A drone's spray boom swings back for transport on this hinge bracket. Datum: the axis of a level 20 mm tube that carries it.

- That tube has a 4.5 mm hole, square to the boom's line. The boom rises outward at 6°.
- The boom's pivot lies 52 mm out along that line: an M5 bolt, upright to it.
- The boom's end is 10 mm thick and 18 mm wide, with a nylon washer of 1.2 mm on each face. Its tail, rounded at one corner, reaches 9 mm behind the pivot.
- It swings from straight out to 90° aft and needs a firm stop at both ends.
- Springs on the bolt, squeezed by 0.3 mm at its head and at its nut, put 1.6 kN on the washers for friction. Each washer may creep by 0.1 mm, and the friction must survive that.
- Boom weight on a hard landing: 5 N m.
- Along the tube 50 mm is free. Outdoors, chemicals; 600 a year.

The hard point is keeping friction while the washers creep. The fork's cheeks are 3.8 mm thick and only 9 mm long to the pivot; to close each by 0.1 mm would take about 3 kN, more than the springs have. So a 1.5 mm slit runs back from the fork's floor to 18 mm from the tube's axis. The two halves then bend over 34 mm, and 0.1 mm takes about 0.7 kN. The same creep eases the springs from 0.3 to 0.2 mm, and so to about 1.1 kN. About 0.4 kN stays on the washers: the friction survives, but at a quarter of its first value. Tightening the bolt until the springs are back at 0.3 mm brings 0.9 kN.

The fork is 12.4 mm wide, just boom end and washers. Its floor lies 43 mm out, where the boom's tail lands on it at both ends of the swing, so no separate stops are needed.

The eye has a 20.1 mm bore, is 24 mm wide along the tube and is bonded on it. Two flats, 26 mm apart, seat an M4 bolt through the tube. In 4.5 mm holes that bolt alone would let the boom rock by about 2.5° either way, so a jig sets the 6° rise while the adhesive cures, and the bolt only pins the joint.

It is milled from 6061 flat bar and anodised; 600 a year needs no casting tool.

The model, in CadQuery:

```python
"""Boom bracket. The rung runs along Z and the boom along X; the floor of the fork stops the boom at both ends, and its slit lets the pivot bolt draw the cheeks on the washers."""

import cadquery as cq

M4_CLEAR = 4.5
GEAR_D = 20
BOOM_D = 18
BOOM_PIVOT = 52
BRACKET_WIDTH = 24
BRACKET_EYE_D = 28
BRACKET_FORK = 20
KNUCKLE_T = 10
BOOM_WASHER, BRACKET_SLIT, BRACKET_SLIT_END = (15, 5.3, 1.2), 1.5, 18

FORK_FLOOR, FORK_END, FORK_GAP = BOOM_PIVOT - BOOM_D / 2, BOOM_PIVOT + 9, KNUCKLE_T + 2 * BOOM_WASHER[2]


def slot(x, width):
    """A cutter from x out through the end of the fork."""
    return cq.Workplane("XY", origin=(x, 0, 0)).box(FORK_END, width, 2 * BRACKET_WIDTH, centered=(False, True, True))


def cross_hole(x, diameter):
    """A cutter along Y, through both sides."""
    return cq.Workplane("XZ", origin=(x, 0, 0)).circle(diameter / 2).extrude(BRACKET_EYE_D, both=True)


bracket = (
    cq.Workplane("XY")
    .circle(BRACKET_EYE_D / 2)
    .extrude(BRACKET_WIDTH / 2, both=True)
    .union(cq.Workplane("XY").box(FORK_END, BRACKET_FORK, BRACKET_WIDTH, centered=(False, True, True)))
    .edges("|Z")
    .edges("<X")
    .fillet(10)
    .intersect(cq.Workplane("XY").box(2 * FORK_END, BRACKET_EYE_D - 2, 2 * BRACKET_WIDTH))  # flats for the cross bolt
    .faces(">Z")
    .workplane(origin=(0, 0, 0))
    .hole(GEAR_D + 0.1)
    .cut(slot(FORK_FLOOR, FORK_GAP))
    .cut(slot(BRACKET_SLIT_END, BRACKET_SLIT))
    .cut(cross_hole(0, M4_CLEAR))
    .cut(cross_hole(BOOM_PIVOT, 2 * 2.55))
)

result = bracket
```
